This part closes the lower pole of a clear diving sphere, 720 mm in outer and 660 in inner radius, against 1.0 MPa of sea. The sphere's opening is a cone with its apex at the centre, 640 mm across outside, and needs a seal with a 7 mm cord. From the vertical axis, x aft, thirteen M16 × 1.5 fittings pass through: six on radius 90 at 45, 105, 135, 225, 255 and 315°, four at x = −180 (y ±25, ±75) and three at x = −222 (y 0, ±50). Inside, it takes M8 screws for a retaining ring (nine on radius 267, from 20°) and for four floor legs (radius 190, from 45°), and M5 at (195, ±74) for a cooler. A zinc disc goes outside at the centre, on M6. Six a year.

The sea pushes the plate in with π × 320² × 1.0 = 322 kN, and the cone must pass that to the acrylic without sliding. Its half-angle is therefore atan(320/645) = 26.4°, the sphere's own radial direction. No stock cutter has that angle, so I turn the plate from a 6061 disc, with spigot, cone and seal groove in one chucking.

It is 65 mm thick. As a supported disc it sees 1.24 × (320/65)² = 30 MPa, about doubled beside a hole.

The metal cone runs past both edges of the acrylic, which keeps its full seat when it shrinks. A three-cornered groove, 7.5 × 15.1 mm, holds the cord between two lands.

The fittings' threads are 18 mm deep from outside, with plain 14.5 mm holes beyond for their stems. Inside threads are blind, so they open no leak path.

CAD program (build123d, mm):

```python
"""Bottom plate, drawn upside down: the origin is the sphere's centre, x points aft, y to port, and z down, out to the sea.
The names of ports and sides below count y to starboard, as on the craft; the holes are the same either way, as they mirror about x."""

import math
from functools import cache
from build123d import *

def sin(a):
    return math.sin(math.radians(a))


def cos(a):
    return math.cos(math.radians(a))


def tan(a):
    return math.tan(math.radians(a))


def polar(r, a):
    return r * cos(a), r * sin(a)


def circle_of(r, count, start=0.0):
    return [polar(r, start + 360 * k / count) for k in range(count)]


PITCH = {3: 0.5, 4: 0.7, 5: 0.8, 6: 1.0, 8: 1.25, 10: 1.5, 12: 1.75, 16: 2.0, 20: 2.5}
SIDES = (-1, 1)  # port and starboard, or fore and aft
UNIT_TAPS = ((-25, 0), (25, 0))
CONE_R, CONE_Z, CONE_FOOT = 320, 645, 590  # polar seats: the metal runs on past the acrylic's inner edge, which draws in at depth
CONE_ANGLE = math.degrees(math.atan(CONE_R / CONE_Z))  # radial, as ASME PVHO-1 has it: each cone's apex is the sphere's centre
SPIGOT_Z = 585
RIM_Z = 649
CONE_FOOT_R, CONE_TOP_R = CONE_FOOT * tan(CONE_ANGLE), RIM_Z * tan(CONE_ANGLE)
NECK_R = 283
RETAINER_SCREWS = circle_of(267, 9, 20)
GLAND_R, GLAND_W = 300, 7.5  # a three-cornered gland in each cone, for an O-ring against the acrylic
GLAND_Z, GLAND_H = (GLAND_R + GLAND_W) / tan(CONE_ANGLE), GLAND_W / tan(CONE_ANGLE)
PENETRATOR_R = 90
CABLE_PORTS = {"supply": 315, "control": 45, "board 1": 135, "board 2": 105, "lamps": 255, "data": 225}  # their angles
VALVE_ROWS, VALVE_PITCH = (-180, -222), 50  # the stop valves stand in the open, between the seats and the console
FLUID_PORTS = {name: (x, VALVE_PITCH * (k - (len(row) - 1) / 2)) for x, row in zip(VALVE_ROWS, (("port oxygen", "weight", "buoy", "starboard oxygen"), ("air in", "sea", "air out"))) for k, name in enumerate(row)}
PORTS = {name: polar(PENETRATOR_R, a) for name, a in CABLE_PORTS.items()} | FLUID_PORTS
FLOOR_LEGS = circle_of(190, 4, 45)
COOLER, COOLER_AT = (130, 70, 22), (195, 0)  # gives the air conditioner's 750 W to the sea, through the bottom plate
EAR_REACH = 9


def outline(*corners, plane=Plane.XY):
    """A sketch through corners (x, y), or (x, y, radius) where it is rounded."""
    with BuildSketch(plane) as sketch:
        with BuildLine():
            Polyline(*[c[:2] for c in corners], close=True)
        make_face()
        for c in corners:
            if len(c) > 2:
                fillet(sketch.vertices().sort_by_distance((c[0], c[1], 0))[0], c[2])
    return sketch.sketch


def section(*corners):
    """Half the section of a round piece, as (r, z) corners, to revolve about z."""
    return outline(*corners, plane=Plane.XZ)


def cutter(*corners):
    """The room that a drill leaves: (r, z) corners turned about z."""
    return Solid.revolve(Face(Wire.make_polygon([(r, 0, z) for r, z in corners])), 360, Axis.Z)


def sink(tool, points, plane):
    add([plane.location * Pos(*p) * tool for p in points], mode=Mode.SUBTRACT)


def holes(d, points, plane=Plane.XY, depth=None):
    """Holes from the plane into the piece: right through, or to a depth with the drill's point."""
    if depth is None:
        sink(cutter((0, 4000), (d / 2, 4000), (d / 2, -4000), (0, -4000)), points, plane)
    else:
        sink(cutter((0, 0), (d / 2, 0), (d / 2, -depth), (0, -depth - 0.3 * d)), points, plane)


def taps(d, points, plane, depth):
    """Blind tapped holes: the thread to its depth, then two pitches of the tap drill and its point."""
    core, floor = (d - PITCH[d]) / 2, depth + 2 * PITCH[d]
    sink(cutter((0, 0), (d / 2, 0), (d / 2, -depth), (core, -depth), (core, -floor), (0, -floor - 0.6 * core)), points, plane)


def ears(length):
    return [(s * (length / 2 + EAR_REACH), 0) for s in SIDES]


CONE_SECTION = [(NECK_R, SPIGOT_Z), (NECK_R, CONE_FOOT), (CONE_FOOT_R, CONE_FOOT), (GLAND_R, GLAND_Z - GLAND_H), (GLAND_R, GLAND_Z), (GLAND_R + GLAND_W, GLAND_Z), (CONE_TOP_R, RIM_Z)]
SPIGOT_FACE = Plane(Pos(0, 0, SPIGOT_Z) * Rot(180, 0, 0))


def unit_spots(at, turn=0, points=UNIT_TAPS):
    return [(at[0] + x * cos(turn) - y * sin(turn), at[1] + x * sin(turn) + y * cos(turn)) for x, y in points]


COOLER_SCREWS = unit_spots(COOLER_AT, 90, ears(COOLER[0]))


@cache
def make_bottom_plate():
    with BuildPart() as plate:
        revolve(section((0, SPIGOT_Z), *CONE_SECTION, (CONE_TOP_R, RIM_Z + 1), (0, RIM_Z + 1)))
        taps(8, RETAINER_SCREWS + FLOOR_LEGS, SPIGOT_FACE, 24)
        taps(5, COOLER_SCREWS, SPIGOT_FACE, 10)
        taps(6, [(0, 0)], Plane.XY.offset(RIM_Z + 1), 13)
        holes(14.5, PORTS.values())
        sink(cutter((0, 0), (8, 0), (8, -18), (0, -18)), PORTS.values(), Plane.XY.offset(RIM_Z + 1))  # M16 x 1.5
    return plate.part


result = make_bottom_plate()
```
